- Purpose: holds a key switch in the front panel of a rack unit, set back so that its head is not knocked.
- Datum: the panel's front face. The panel is 1.5 mm steel with a 52 x 42 mm window, corners 2 mm.
- Switch: flange 36 x 31 mm, head 15 mm high from its mounting face, M19 x 1 shank with flats 16 mm apart facing left and right. Its nut is 4 mm thick and 24 mm across flats.
- The head may stand 6 mm proud of the panel at most.
- Behind the panel there is free room 25 mm below, 27 mm above and, seen from the front, 31 mm to the left of the window's centre. A zinc-plated chassis wall lies 17.5 mm behind the face, with an opening for the shank.
- Load: fingers turning a key. Indoor use. The panel is black, and no bare metal may show in its window.
- 500 a year.

A shallow tray behind the window does the job. It is folded from 1.5 mm DC01 with four walls that meet at the corners, so a laser and a brake suffice and no drawing tool is needed. It is welded to the panel's back before both are powder coated.

Folding alone leaves the lowest 3 mm of each corner open where the bends end. These gaps would show about 1.4 mm wide in the window, with the zinc-plated chassis wall in sight through the lower two. So all four are welded shut from behind before the tray is coated, against a copper block that keeps the inside smooth.

The inside is 52 x 42 mm, flush with the window. That leaves 8 mm beside the switch's flange and 5.5 mm above and below it.

The 10.5 mm walls put the tray's floor 10.5 mm behind the panel's face, so the 15 mm head stands 4.5 mm proud. The nut ends 16 mm behind the face, still ahead of the chassis wall.

The hole is a double D, 19.4 mm across and 16.4 mm between flats. The flats stop the switch turning with its key, and the 0.4 mm of play leaves room for the coat.

The part in OpenSCAD (millimetres):

```openscad
// Lock cup. z = 0 is the back of its floor, 12 mm behind the panel's front face; +z points out of the panel.

$fn = 96;
eps = 0.01;

SHEET = 1.5;
INSET_SIZE = [52, 42];
CUP_D = 10.5;
LOCK_THREAD = 19;  // double-D shank
LOCK_FLATS = 16;

width = INSET_SIZE[0] + 2 * SHEET;
length = INSET_SIZE[1] + 2 * SHEET;

module double_d(d, flats, height) {
    linear_extrude(height)
        intersection() {
            circle(d = d);
            square([flats, 2 * d], center = true);
        }
}

// Section of a bend with inner radius t, from the floor up to the wall.
module bend_profile(t) {
    steps = ceil($fn / 4);
    polygon([
        for (i = [0 : steps])
            let (a = 90 * i / steps) [2 * t * sin(a), 2 * t * (1 - cos(a))],
        for (i = [steps : -1 : 0])
            let (a = 90 * i / steps) [t * sin(a), t * (2 - cos(a))]
    ]);
}

// A bend of radius t that starts on the x axis, and the wall above it.
module flange(t, span, height, wing) {
    rotate([90, 0, 90])
        linear_extrude(span, center = true)
            bend_profile(t);
    translate([-span / 2 - wing, t, 2 * t])
        cube([span + 2 * wing, t, height - 2 * t]);
}

// The weld that fills the corner between two bends of radius t, flush with both; its origin is below their centre, on z = 0.
module corner_weld(t) {
    rotate_extrude(angle = 90)
        bend_profile(t);
}

// A sheet on z = 0 with four walls folded up, by outside sizes; the walls meet at the corners, and weld fills the gaps below.
module folded(width, length, t, height) {
    x = width - 4 * t;
    y = length - 4 * t;

    translate([-x / 2, -y / 2, 0])
        cube([x, y, t]);
    for (side = [[0, x, y], [90, y, x], [180, x, y], [270, y, x]]) {
        span = side[1];
        depth = side[2];
        rotate(side[0]) {
            translate([0, depth / 2, 0])
                flange(t, span, height, t - 0.15);
            translate([span / 2, depth / 2, 0])
                corner_weld(t);
        }
    }
}

difference() {
    folded(width, length, SHEET, CUP_D);
    translate([0, 0, -eps])
        double_d(LOCK_THREAD + 0.4, LOCK_FLATS + 0.4, SHEET + 2 * eps);
}
```
